A model submarine of 3.4 kg has a dry box strapped into a thin, flooding hull, and is lifted by its wings. This piece supports the box's aft end and stiffens the hull there.

- Datum: centreline, hull base, and the box's aft face; y is forward.
- The box is 140 mm wide, with its underside at 36 mm. A keel frame, dowelled to its aft face, runs aft over this piece with its underside at 47 mm.
- A 16 mm strap loops under the support at y = 22.
- The belly's inside is about 11, 19 and 45 mm high at x = 0, 70 and 130. It has round-ended slots of 12.4 x 3.4 mm at x = ±66, y = -1.7, which set the piece's place.
- The removable top's inside is about 96 and 86 mm high at x = 130 and 195. It has 9 mm square bosses, ending at 78 mm high, at x = ±130, y = 3.3. M3 screws reach them from below.
- Trim weights, 24 mm across, sit at x = ±100, y = 12.8, 46 mm high.
- Hands lift the wings up to 195 mm out.
- Bilge water must pass.
- 60 a year.

One 3 mm web across the hull can do all of this, and its outline follows two curved skins, so I print it in PETG, lying flat. The layers then run along the span, the way a lifted wing bends it.

The web runs out to 195 mm each side as a spar. It stands 0.2 mm behind the box and rises 10 mm above its underside as a stop. A tray 36 mm long, with a 3 mm floor and cheeks, carries the box and takes the strap.

Two 12 x 3 mm tenons drop into the belly's slots with 0.2 mm of play at sides and ends; their chamfered corners clear the slots' round ends by 0.1 mm. The 13 mm posts have 9.4 mm sockets with chamfered mouths, which find the top's bosses. Their 7 mm screw ports have a pointed roof, as they are printed on their side. Pads with M3 inserts carry the trim weights, and five limber holes along the belly let water through.

The part in CadQuery (millimetres):

```python
"""Aft saddle. Here y runs forward from the hull's stern edge, so the box's aft face is at y = 192; x and z are as in the brief."""

import math
import cadquery as cq

SIDES = (-1, 1)  # port, starboard
GLUE = 0.1  # bond line
SKIN = 1.35  # thickness of the hull's sheet after forming
SEAM = 0.4  # between the shells' inner faces at the rim
RIM = [(88, 0, 60), (98, 9, 62), (108, 23, 65), (118, 39, 67), (136, 67, 70), (158, 96, 73), (183, 122, 76), (208, 147, 80),
       (232, 177, 83), (251, 207, 85), (264, 235, 87), (271, 264, 88), (274, 296, 89), (272, 329, 89), (265, 363, 88),
       (251, 394, 86), (229, 417, 84), (200, 433, 83), (170, 445, 82), (140, 456, 83), (110, 466, 86), (95, 472, 89), (81, 478, 92)]
BOW_Y = 534
DECK = [(-30, 104.5, 93), (0, 105, 93), (60, 107, 93), (120, 111, 95), (180, 115.5, 103), (220, 117.5, 110), (260, 118, 115), (294, 118, 116.5),
        (330, 118, 116.5), (370, 117.5, 114), (410, 115, 109), (450, 110, 101), (478, 106, 93), (505, 101, 84), (534, 95, 73), (570, 86, 58)]
SHOULDER_X = 80
WING_DROP = [(-30, 37), (0, 33), (50, 24), (100, 13), (135, 6), (165, 3), (200, 1.5), (250, 0.6), (600, 0.6)]
WING_SPOTS = [(130, 130, 82), (130, 200, 98), (130, 294, 108), (130, 380, 103), (200, 220, 89), (200, 294, 96), (200, 370, 93)]
BELLY_SPOTS = [(0, 0, 54), (28, 0, 55.5), (52, 0, 58), (72, 0, 59), (0, 30, 50), (0, 80, 37), (0, 140, 20), (0, 210, 8), (0, 294, 5), (0, 380, 8),
               (0, 440, 21), (0, 490, 42), (0, 534, 65), (45, 503, 70), (70, 30, 55), (70, 80, 43), (70, 140, 28), (70, 210, 16),
               (70, 294, 11), (70, 380, 18), (70, 430, 40), (130, 130, 56), (130, 200, 44), (130, 294, 38), (130, 380, 48),
               (200, 220, 68), (200, 294, 66), (200, 370, 70)]
STEP_X = 81
MESH = 14  # spacing of the stations that the skin is lofted through
SCREW_PORT = 7  # the hull screws go in from below
HATCH_Y, HATCH_SEAT, BELLY_SEAT = 294, 118, 4.5  # flats for the two hatches, inside the skin
RING_D = 150
BELLY_HATCH = (100, 3)
BOX_W = 140
BOX_L = 200
BOX_Y = 300
BOX_Z = 36
FLANGE = 8
BOX_AFT = BOX_Y - BOX_L / 2 - FLANGE
BOX_FORE = BOX_Y + BOX_L / 2
WEB_T, SEAT_T, CHEEK_Z = 3, 3, 46
HULL_POST_X, HULL_POST, HULL_POST_Z, RIB_BOSS = 130, 13, 78, 9
RIB_SOCKET, RIB_LEAD = (RIB_BOSS + 0.4, 4), 1  # socket for a rib's boss; chamfer on both
SPAR_HALF, SPAR_LIMBER = 195, 165  # the saddles run on into the wings as spars
BOX_SLIDE = 6  # the box comes this far forward, off the keel frame's dowels, before it lifts
SADDLE_WEBS = (BOX_AFT - 0.2 - WEB_T, BOX_FORE + BOX_SLIDE + WEB_T)  # their outer faces
TENON_X = 66
TENON_W = 12
HULL_SCREW_Z = HULL_POST_Z - 4
TRIM_X = 100
TRIM_Z = 46
TRIM_REACH = 16


def across(y):
    """Workplane across the boat at y: its axes are x and z, and it extrudes aft."""
    return cq.Workplane("XZ", origin=(0, y, 0))


def batten(rows, column, t):
    """Value of a column at t on a smooth curve through the rows."""
    def slope(i):
        a, b = rows[max(i - 1, 0)], rows[min(i + 1, len(rows) - 1)]
        return (b[column] - a[column]) / (b[0] - a[0])
    k = max(0, min(len(rows) - 2, sum(r[0] <= t for r in rows) - 1))
    h = rows[k + 1][0] - rows[k][0]
    u = (t - rows[k][0]) / h
    return ((1 + 2 * u) * rows[k][column] + u * h * slope(k)) * (1 - u) ** 2 + ((3 - 2 * u) * rows[k + 1][column] + (u - 1) * h * slope(k + 1)) * u * u


def faired(spots):
    """Height z(x, y) of a springy sheet bent through the spot heights."""
    def terms(x, y):
        return [(math.hypot(x - s[0], y - s[1]) / 100) ** 3 for s in spots] + [1, x / 100, y / 100]
    rows = [terms(x, y) + [z] for x, y, z in spots]
    rows += [[r[len(spots) + i] for r in rows] + [0] * 4 for i in range(3)]
    for i in range(len(rows)):
        rows[i:] = sorted(rows[i:], key=lambda r: -abs(r[i]))
        rows[i] = [v / rows[i][i] for v in rows[i]]
        rows = [r if k == i else [a - r[i] * b for a, b in zip(r, rows[i])] for k, r in enumerate(rows)]
    return lambda x, y: sum(r[-1] * t for r, t in zip(rows, terms(x, y)))


def flattened(z, x, y, level, inner, outer):
    """Blends a height into the round flat for a hatch."""
    u = min(1, max(0, (math.hypot(x, y - HATCH_Y) - inner) / (outer - inner)))
    return level + (z - level) * u * u * (3 - 2 * u)


def deck_z(x, y):
    crown, shoulder = batten(DECK, 1, y), batten(DECK, 2, y)
    return flattened(crown + (shoulder - crown) * (x / SHOULDER_X) ** 2, x, y, HATCH_SEAT, RING_D / 2 + 1, 125)


wing_root = [(STEP_X, y, deck_z(STEP_X, y) - batten(WING_DROP, 1, y)) for y in range(30, 470, 30)]
wing_sheet = faired([(x, y, z + SEAM / 2) for x, y, z in RIM] + wing_root + WING_SPOTS)

belly_half = [(x, y, z - SEAM / 2) for x, y, z in RIM] + BELLY_SPOTS
belly_sheet = faired(belly_half + [(-x, y, z) for x, y, z in belly_half if x])


def wing_z(x, y):
    return wing_sheet(abs(x), y)


def belly_z(x, y):
    return flattened(belly_sheet(x, y), x, y, BELLY_SEAT, BELLY_HATCH[0] / 2 + 4, 115)


def raised(height, x, y, lift):
    """A height field, raised by `lift` square to itself."""
    return height(x, y) + lift * math.hypot(1, height(x + 0.5, y) - height(x - 0.5, y), height(x, y + 0.5) - height(x, y - 0.5)) if lift else height(x, y)


def lofted(height, x0, x1, lift, back):
    """The solid between a raised height field and the level `back`."""
    count = round((x1 - x0) / MESH)
    stations = []
    for y in range(-2 * MESH, BOW_Y + 2 * MESH, MESH):
        points = [cq.Vector(x, y, raised(height, x, y, lift)) for x in (x0 + (x1 - x0) * k / count for k in range(count + 1))]
        corners = [points[-1], cq.Vector(x1, y, back), cq.Vector(x0, y, back), points[0]]
        spline = cq.Edge.makeSpline(points, parameters=list(range(count + 1)))
        lines = [cq.Edge.makeLine(a, b) for a, b in zip(corners, corners[1:])]
        stations.append(cq.Wire.assembleEdges([spline, *lines]))
    return cq.Solid.makeLoft(stations)


def over_belly(lift):
    return lofted(belly_z, -21 * MESH, 21 * MESH, lift, 200)


web_y = SADDLE_WEBS[0]
seat = 36

half, post_y, post_top = HULL_POST_X + HULL_POST / 2, web_y + HULL_POST / 2, HULL_POST_Z + RIB_SOCKET[1]
cheek = BOX_W / 2 + 0.2

# tenons: they end flush with the skin's outside
tenons = (
    cq.Workplane("XY")
    .pushPoints([(s * TENON_X, web_y + WEB_T / 2) for s in SIDES])
    .rect(TENON_W, WEB_T)
    .extrude(CHEEK_Z - 1)
    .edges("|Z")
    .chamfer(1)
    .intersect(cq.Workplane(obj=over_belly(-SKIN)))
)

spar = [(x, min(wing_z(x, web_y), wing_z(x, web_y + WEB_T)) - SEAM) for x in (SPAR_HALF + (half - SPAR_HALF) * k / 6 for k in range(7))]
top = [*spar, (half, post_top), (half - HULL_POST, post_top), (cheek + 12, CHEEK_Z)]
frame = (
    across(web_y)
    .polyline([(-SPAR_HALF, 0), (SPAR_HALF, 0), *top, *[(-x, z) for x, z in top[::-1]]])
    .close()
    .extrude(-WEB_T)
    .pushPoints([(x, belly_z(x, web_y)) for x in (-SPAR_LIMBER, -45, 0, 45, SPAR_LIMBER)])  # limber holes
    .circle(7)
    .cutBlind(-WEB_T)
)

# the seat, round which the strap is looped
frame = frame.union(
    across(web_y)
    .polyline([
        (-cheek - SEAT_T, BOX_Z - SEAT_T), (cheek + SEAT_T, BOX_Z - SEAT_T), (cheek + SEAT_T, CHEEK_Z), (cheek, CHEEK_Z),
        (cheek, BOX_Z), (-cheek, BOX_Z), (-cheek, CHEEK_Z), (-cheek - SEAT_T, CHEEK_Z),
    ])
    .close()
    .extrude(-seat)
)

post = cq.Workplane("XY").rect(HULL_POST, HULL_POST).extrude(post_top)
port_r = SCREW_PORT / 2
flank = port_r / math.sqrt(2)
bore = (
    cq.Workplane("XY")  # teardrop: it is printed lying
    .moveTo(-flank, flank)
    .threePointArc((0, -port_r), (flank, flank))
    .lineTo(0, 2 * flank)
    .close()
    .extrude(HULL_SCREW_Z)
    .union(cq.Workplane("XY").circle(1.7).extrude(100))
    .union(  # sockets that locate the upper shell
        cq.Workplane("XY", origin=(0, 0, HULL_POST_Z)).rect(RIB_SOCKET[0], RIB_SOCKET[0]).extrude(RIB_SOCKET[1])
    )
)
for s in SIDES:
    place = (s * HULL_POST_X, post_y, 0)
    frame = frame.union(post.translate(place)).cut(bore.translate(place))


def on_socket_rim(edge):
    c = edge.Center()
    return abs(c.z - post_top) < 0.01 and max(abs(abs(c.x) - HULL_POST_X), abs(c.y - post_y)) < RIB_SOCKET[0] / 2 + 0.1


frame = frame.edges().filter(on_socket_rim).chamfer(RIB_LEAD)

# pads for the trim plates
frame = frame.union(
    cq.Workplane("XY", origin=(0, 0, TRIM_Z))
    .pushPoints([(s * TRIM_X, web_y + (TRIM_REACH + 5) / 2) for s in SIDES])
    .rect(10, TRIM_REACH + 5)
    .extrude(-6)
)
frame = frame.cut(
    cq.Workplane("XY", origin=(0, 0, TRIM_Z))
    .pushPoints([(s * TRIM_X, web_y + TRIM_REACH) for s in SIDES])
    .circle(2)  # M3 heat-set insert
    .extrude(-6)
)

frame = frame.intersect(cq.Workplane(obj=over_belly(0)).translate((0, 0, GLUE))).union(tenons)

result = frame
```
